Every heater must show its rating, type and warnings for as long as it is in use. The print needs an area of about 45 × 15 mm.

The only free face is the side wall of the bare aluminium body. It is 105 mm long, and 17.5 mm of its height is flat, between the lower edge and the start of a rounding along the top. An edge that runs onto the rounding would lift.

The wall normally runs near 140 °C and may reach 240 °C. It is wiped clean about once a year. The heater is put into a tight cabinet, so the label should add next to nothing to its width. We use 30,000 a year, applied by hand after the electrical test.

Paper and polyester labels fail well below 240 °C. White-coated polyimide film with a silicone adhesive is good to 260 °C, so it can stay on the wall in the worst case. It is 0.1 mm thick, which is all it adds to the heater's width.

The label measures 47 × 16.5 mm. That leaves a margin of 1 mm at the ends of the print and 0.75 mm above and below it. On the 17.5 mm flat, 0.5 mm stays free at each long edge when the label is centred, so it keeps off the rounding. That is a tight fit for placing by hand, and a simple locating edge would help.

The corners are rounded to 0.5 mm, as a sharp corner is the first to peel when wiped. A plain rectangle is cut on a steel-rule die.

The model, in FreeCAD:

```python
"""Rating label."""

import FreeCAD as App
import Part
from FreeCAD import Vector

LABEL_L = 47
LABEL_H = 16.5
LABEL_T = 0.1
LABEL_R = 0.5

label = Part.makeBox(LABEL_L, LABEL_H, LABEL_T, Vector(-LABEL_L / 2, -LABEL_H / 2, 0))
corners = [
    e
    for e in label.Edges
    if abs(e.Vertexes[0].X - e.Vertexes[1].X) < 1e-6
    and abs(e.Vertexes[0].Y - e.Vertexes[1].Y) < 1e-6
]
label = label.makeFillet(LABEL_R, corners)

result = label
Part.show(result)
```
